- One at each side of a robot's torso: it fends knocks off the leads that run along the side plate, and people steady the robot by it.
- Datum: underside of the torso's base, z up; x outward from the torso's middle, y to the back.
- Side plate: aluminium, 8 mm thick, outer face at x 79. Between its windows a solid strip runs from y 16 to 46, up to z 172. It can be drilled and tapped.
- On one side a lead 5 mm thick passes between plate and rail at z 60 to 120; leave it at least 20 mm.
- The arm's leads hang outside: stay within x 125.
- Load: a 300 N pull or push by hand, anywhere along it.
- Same piece left and right; 120 a year in all.

A hand's 300 N in mid-span is the case to meet. With arms 119 mm apart, a bar 8 mm thick and 12 mm wide sees at most 300 × 119 / 4 / 128 = 70 MPa. Plain 6061 takes that easily.

Bar and both arms are milled as one piece from 12 mm stock, so there is no joint to work loose. The bar runs from z −4 to 150. Its arms, 14 mm high, meet the side plate at z 24 and 143, below and above the lead. They hold the bar 23 mm off the plate. The inside corners have a 5.5 mm radius for the cutter.

One M4 × 30 screw runs lengthwise through each arm and takes 6 mm of thread in the plate. Its head sits in a counterbore 7 mm deep, so nothing stands out where a hand grips. The piece is symmetrical front to back, so it fits either side.

CAD program (OpenSCAD, mm):

```openscad
// Rail.

$fn = 96;

CLEARANCE = 4.5;
COUNTERBORE = 8;
TORSO_IN = 71;
TORSO_WALL = 8;
TORSO_OUT = TORSO_IN + TORSO_WALL;
RAIL_X = 110;
RAIL_W = 8;
RAIL_Z = [-4, 150];
RAIL_ARMS = [24, 143];
RAIL_Y = 30;
RAIL_T = 12;
RAIL_SINK = 7;
eps = 0.2;

module span(u0, u1, v0, v1) {
    translate([u0, v0]) square([u1 - u0, v1 - v0]);
}

// Rounds the inside corners of a sketch's outline for the cutter.
module blend(radius) {
    offset(r = -radius) offset(delta = radius) children();
}

// A counterbored hole along z, with the face under the screw's head at z = 0.
module clear(grip, sink) {
    translate([0, 0, -grip - eps]) cylinder(d = CLEARANCE, h = grip + 2 * eps);
    cylinder(d = COUNTERBORE, h = sink + eps);
}

module rail() {
    inner = RAIL_X - RAIL_W;
    seat = RAIL_X - RAIL_SINK;
    difference() {
        translate([0, RAIL_Y + RAIL_T / 2, 0])
            rotate([90, 0, 0])
                linear_extrude(height = RAIL_T)
                    blend(5.5) {
                        span(inner, RAIL_X, RAIL_Z[0], RAIL_Z[1]);
                        for (z = RAIL_ARMS)
                            span(TORSO_OUT, inner + eps, z - 7, z + 7);
                    }
        for (z = RAIL_ARMS)
            translate([seat, RAIL_Y, z])
                rotate([0, 90, 0])
                    clear(seat - TORSO_OUT, RAIL_SINK);
    }
}

rail();
```
